Clinging, abrasive soil must slide off a hopper's rear floor when it tips to 42°. Design the sheet that lies on that floor. We build two hoppers a year, used between 5 and 35 °C.

The aluminium floor is flat and 615 mm long from its fold line, which is our datum. The fold has a 6 mm inside radius and turns up 35°. Side walls stand 264 mm apart until 464 mm; after that the floor is open. Its two rear corners are rounded to 70 mm.

M4 screws come through the floor at 25 mm (centre and ±100), 280 mm (±100) and 575 mm (±70). Up to 30 kg of soil slides over the sheet each trip. It must be replaceable without disturbing the floor.

Polypropylene is slippery, cheap and easily replaced, so the liner can take the wear. I expect soil to start sliding on it at about 22°, to be tested, which leaves a good margin at 42°. A flat 2 mm sheet cut by laser needs no forming.

Growth decides the details. Polypropylene expands about 0.0001 per kelvin more than aluminium. Over the 550 mm between the end screws, a change of 15 K from the middle of the range moves it 0.8 mm. Holes of 5.5 mm round M4 screws give 1.5 mm of play in all.

The sheet is 261 mm wide, with 1.5 mm free at each wall. It starts 8 mm from the fold line, clear of the bend, and stops 3 mm short of the chute's edge. Its rear corners have a 67 mm radius, so they follow the floor's outline and no plastic hangs over.

CAD program (CadQuery, mm):

```python
"""Tub liner."""

import math
import cadquery as cq

CLEAR = {3: 3.4, 4: 4.5, 5: 5.5, 6: 6.6, 8: 9}  # clearance holes, ISO 273

TUB_U = 132
CHUTE_R = 70
TUB = [(-125, 785), (-228, 590), (-208, 550), (55, 500), (615, 754)]  # the floor's upper face, from the front lip to the chute
LINER_T, LINER_START, LINER_SCREWS = 2, 8, [(25, -100), (25, 0), (25, 100), (280, -100), (280, 100), (575, -70), (575, 70)]

# the long slope lies along x
half, end = TUB_U - 1.5, math.dist(TUB[3], TUB[4]) - 3  # room for it to grow in the warm

result = (
    cq.Workplane("XY", origin=(LINER_START, 0, 0))
    .box(end - LINER_START, 2 * half, LINER_T, centered=(False, True, False))
    .edges("|Z and <X")
    .fillet(2)
    .edges("|Z and >X")
    .fillet(CHUTE_R - 3)
    .faces(">Z")
    .workplane(origin=(0, 0, 0))
    .pushPoints(LINER_SCREWS)
    .hole(CLEAR[5])
)
```
